Datum: x from the board's underside toward its parts, y from its finger tips, z outward from the bracket's outer face (mm).
- Holds a 1.57 mm thick PCIe card in a full-height slot and earths it to the chassis.
- Board: rests at x = 0 on the bracket, with #4-40 screws at y 9.5 and 63.4, z -9.4.
- Chassis: takes 0.86 sheet, 18.42 wide from x -1.27, with a central tongue 10.19 wide. The seat for the chassis screw is at y 104.86, and the tongue's tip lies 120.02 below it.
- Chassis screw: 7 mm head, at x -1.27, z 5.08, entering a 4.42 slot from the low-x side.
- Load: 50 N pulling the card out of its slot.
- Air leaves through the bracket: at least 400 mm² open, above x 1.6.
- Dry indoor air; 50,000 a year.

With the sheet thickness set, DC01 steel from a progressive die is the cheap answer at this volume. Nickel plating keeps the surface conductive for earthing.

Two tabs fold inward under the board. Plain sheet would give the screws 1.4 threads, so each hole is drawn into a collar 0.9 mm high, which makes 2.8.

Air leaves through 43 hexagons, 3.65 mm across flats with 0.9 mm webs: 496 mm² in all. A 3.8 mm lip along the far edge makes the long strip about ten times stiffer than flat sheet, away from the vents.

Carried up the sheet, the 50 N pull acts 2 mm from the screw head's edge. Just above the lip, where the sheet is 16.6 mm wide, that bends it to about 50 MPa, against a yield of at least 140.

Two small points beside a notch in the flange turn 15 degrees toward the chassis and bite for earth. The part is too limp to tumble, so it is deburred on a brush.

The part in CadQuery (millimetres):

```python
"""Full-height bracket: x and y as in the brief; z runs outward from the inner face, so the brief's z = 0 is z = 0.86 here."""

import cadquery as cq
from math import cos, radians, sin, tan

KEY_X = 57.15
SCREW_X, SCREW_Y, SCREW_SPAN = 7.5, 9.5, 53.9
SCREWS = [(SCREW_X, SCREW_Y), (SCREW_X, SCREW_Y + SCREW_SPAN)]
SCREW_D = 2.845
SHEET, BEND_R, CORNER_R, RELIEF, RELIEF_PAST, RELIEF_R = 0.86, 0.5, 0.5, 1.2, 0.48, 0.45
KEY_TO_FACE, BRACKET_W, FAR = 59.05, 18.42, 17.15
NEAR, MIDDLE, INNER_X = FAR - BRACKET_W, FAR - BRACKET_W / 2, KEY_X - KEY_TO_FACE + SHEET
BLADE_W, BLADE_R, TIP_L, TIP_ANGLE = 10.19, 1.91, 5.07, 5
TAB_L, TAB_R, COLLAR_H, LIP_H = 12.57, 1.27, 0.9, 3.8  # sheet and collar give the screw 2.8 threads
CHASSIS_SLOT = 4.42
VENT_AF, VENT_PITCH = 3.65, 4.55
VENT_ROW = VENT_PITCH * cos(radians(30))
FULL_L, FULL_TOP, FULL_BLADE, FULL_FLANGE, FULL_TAB_W = 120.02, 104.86, 7.27, 11.43, 7.4
FULL_SHIFT, FULL_EAR, EAR_L, EAR_SLOPE, SHOULDER_L = 2.54, 3.17, 2.92, 1.64, 3.94
FULL_SLOT_Z, FULL_LIP, FULL_VENT_Y = 5.08, (1.8, 98.6), 38.3
POINT_X, POINT_GAP, POINT_L, POINT_SLANT, POINT_ANGLE = 4.7, 3.05, 3.81, 30, 15  # earthing points beside the flange's notch
POINT_NOTCH = 4.6  # runs on past the points as a bend relief


def outline(corners):
    """A flat piece of sheet from corners (x, y, radius)."""
    blank = cq.Workplane("XY").polyline([c[:2] for c in corners]).close().extrude(SHEET)
    for x, y, radius in corners:
        if radius:
            blank = blank.edges(cq.NearestToPointSelector((x, y, SHEET / 2))).fillet(radius)
    return blank


def row(count, pitch):
    return [(i - (count - 1) / 2) * pitch for i in range(count)]


def sheet(corners, vents=(), collars=(), folds=()):
    """One face of a bracket with the faces that fold from it: (root, heading, angle, face)."""
    metal = outline(corners)
    if vents:
        metal = metal.pushPoints(vents).polygon(6, VENT_AF / cos(radians(30))).cutBlind(SHEET)
    if collars:  # extruded and tapped #4-40
        metal = (
            metal.pushPoints(collars).circle(SCREW_D / 2 + SHEET / 2).extrude(SHEET + COLLAR_H)
            .pushPoints(collars).circle(SCREW_D / 2).cutBlind(SHEET + COLLAR_H)
        )
    for root, heading, angle, face in folds:
        leg = folded(sheet(**face), angle)
        metal = metal.union(leg.rotate((0, 0, 0), (0, 0, 1), heading).translate((*root, 0)))
    return metal


def folded(leg, angle):
    """A leg that runs along +y, turned up (+) or down (-) at the end of its bend."""
    z, way = (SHEET + BEND_R, 1) if angle > 0 else (-BEND_R, -1)
    start, end = (0, 0, z), (way, 0, z)
    bend = leg.faces("<Y").wires().toPending().revolve(abs(angle), start, end, combine=False)
    return bend.union(leg.rotate(start, end, abs(angle)))


def strip(width, length, radius):
    return [(-width / 2, 0, 0), (width / 2, 0, 0), (width / 2, length, radius), (-width / 2, length, radius)]


def relieved(edge, root, y0, y1):
    """The corners of an edge from y0 to y1 that folds at root, with a relief at each end."""
    way, r = (1 if y1 > y0 else -1), RELIEF_R
    floor = root - way * RELIEF_PAST
    before, after = y0 - way * RELIEF, y1 + way * RELIEF
    return [(edge, before, r), (floor, before, r), (floor, y0, r), (root, y0, 0), (root, y1, 0), (floor, y1, r), (floor, after, r), (edge, after, r)]


def bracket(top, length, blade, tab_w, lip, head, flange, vents):
    """Blade, lip, flange and two screw tabs."""
    tip, lip_x, r = top - length, FAR - SHEET - BEND_R, CORNER_R
    neck, shoulder = tip + blade, tip + blade + (BRACKET_W - BLADE_W) / 2
    left, right = MIDDLE - BLADE_W / 2, MIDDLE + BLADE_W / 2
    tabs = [c for _, y in reversed(SCREWS) for c in relieved(NEAR, BEND_R, y + tab_w / 2, y - tab_w / 2)]
    tab = dict(corners=strip(tab_w, TAB_L - SHEET - BEND_R, TAB_R), collars=[(0, SCREW_X - INNER_X - BEND_R)])
    return dict(
        corners=[(left, tip + TIP_L, 0), (right, tip + TIP_L, 0), (right, neck, r), (FAR, shoulder, r), *relieved(FAR, lip_x, *lip),
                 *head, *tabs, (NEAR, shoulder, r), (left, neck, r)],
        vents=vents,
        folds=[((0, top - BEND_R), 0, 90, flange),
               ((MIDDLE, tip + TIP_L), 180, -TIP_ANGLE, dict(corners=strip(BLADE_W, TIP_L - 0.1, BLADE_R))),
               ((lip_x, sum(lip) / 2), -90, -90, dict(corners=strip(lip[1] - lip[0], LIP_H - SHEET - BEND_R, 1))),
               *[((BEND_R, y), 90, -90, tab) for _, y in SCREWS]])


def honeycomb(y, outer, inner):
    return [(MIDDLE + k * VENT_ROW, y + dy) for k in (-1, 0, 1) for dy in row(outer if k else inner, VENT_PITCH)]


def chassis_slot(mouth, centre, z):
    """The corners of the slot for the chassis screw, 6-32, from the side of the bend outward."""
    half = CHASSIS_SLOT / 2
    end, y = centre + (half if centre > mouth else -half), z - BEND_R
    return [(mouth, y - half, CORNER_R), (end, y - half, half - 0.01), (end, y + half, half - 0.01), (mouth, y + half, 1)]


def full_bracket():
    x0, x1, y, r, end = NEAR - FULL_EAR, FAR - FULL_SHIFT, FULL_TOP, CORNER_R, FULL_FLANGE - SHEET - BEND_R
    head = [(FAR, y - SHOULDER_L, r), (x1, y - SHOULDER_L + FULL_SHIFT, r), (x1, y - BEND_R, 0), (x0, y - BEND_R, 0),
            (x0, y - EAR_L, 1), (NEAR - EAR_SLOPE, y - EAR_L, r), (NEAR, y - EAR_L - EAR_SLOPE, r)]
    slant, root, floor, (a, b) = radians(POINT_SLANT), end - POINT_L, end - POINT_NOTCH, [POINT_X + dx for dx in row(2, POINT_GAP)]
    back, crease = POINT_L * tan(slant), POINT_L / cos(slant)
    point = lambda way: dict(corners=[(0, 0, 0), (way * crease, 0, 0), (way * POINT_L * cos(slant), POINT_L * sin(slant), 0)])
    flange = dict(
        corners=[(x0, 0, 0), (x1, 0, 0), (x1, end, 1), (b + back, end, 0), (b, root, 0), (b, floor, r), (a, floor, r), (a, root, 0),
                 (a - back, end, 0), (x0, end, 1), *reversed(chassis_slot(x0, NEAR, FULL_SLOT_Z))],
        folds=[((a, root), POINT_SLANT - 90, POINT_ANGLE, point(-1)), ((b, root), 90 - POINT_SLANT, POINT_ANGLE, point(1))])
    return bracket(y, FULL_L, FULL_BLADE, FULL_TAB_W, FULL_LIP, head, flange, honeycomb(FULL_VENT_Y, 14, 15))


result = sheet(**full_bracket())
```
